Four of these hold a 22.5 kg drone off the ground, each splayed outward by 17°. Distances run down the leg from the hub plate's underside.

- Hub socket: 20.05 mm bore from 8 to 52. An M4 bolt crosses it at 28, in the plane of the splay.
- Upper cross member: clamps round a 20 mm diameter from 214 to 254. An M4 bolt crosses at 220, fore and aft. The member is bolted to the battery tray, which ties the left and right legs together here.
- Lower cross member: clamps the same diameter from 426 to 466.
- Skid fitting: 20.2 mm bore from about 560 to a stop at 596.

The worst case is a landing at 1.5 m/s, 25 J shared by the four; nothing may stay bent. A slung load also pulls down on the upper bolt, 150 N a leg in the proof test. Used outdoors in all weathers; 480 a year.

A leg has to swallow 6.3 J as a spring, so what counts is yield stress squared. The tray keeps the legs from spreading at the upper cross member, so most of the bending is in the 306 mm from there to the skid fitting. A 20 x 1.5 mm tube of that length stores σ²IL/(6Ec²). In 7075-T6 at 500 MPa that is about 6.7 J, just enough, and the stretch above adds some. In 6061 the whole leg would store less than 3.5 J, and would stay bent. A drop test should confirm it.

The tube is sawn to 588 mm, to fill the space between the two stops. Every fitting clamps the same plain outside, so there is nothing to machine but two cross holes, 4.2 mm for the M4 bolts, drilled in a jig. Stock tube can run 0.1 mm oversize, too big for the hub socket's 20.05 mm bore, so order it at 20 mm +0/-0.1 outside.

Their directions matter. The leg bends in the plane of its splay. The upper hole lies in that plane but inside the socket, where the tube is held. The lower one, 212 mm from the top end, runs fore and aft, so it pierces the walls where bending stress is least. The tube is anodised.

The model, in CadQuery:

```python
"""Leg."""

import cadquery as cq

LEG_D = 20
LEG_WALL = 1.5
LEG_SPAN = 608  # along the leg, from the lower plate to the skid's axis
LEG_TOP, LEG_END = 8, 12  # the tube stops this short of each
LEG_BOLT_AT = 28
UPPER_RUNG_AT = 234
RUNG_BOLT_UP = 14

LEG_HOLES = [("YZ", -LEG_BOLT_AT), ("XZ", RUNG_BOLT_UP - UPPER_RUNG_AT)]

leg = (
    cq.Workplane("XY")
    .workplane(offset=-LEG_TOP)
    .circle(LEG_D / 2)
    .circle(LEG_D / 2 - LEG_WALL)
    .extrude(LEG_TOP + LEG_END - LEG_SPAN)
)
for plane, z in LEG_HOLES:
    leg = leg.cut(cq.Workplane(plane, origin=(0, 0, z)).circle(4.2 / 2).extrude(LEG_D / 2 + 1, both=True))

result = leg
```
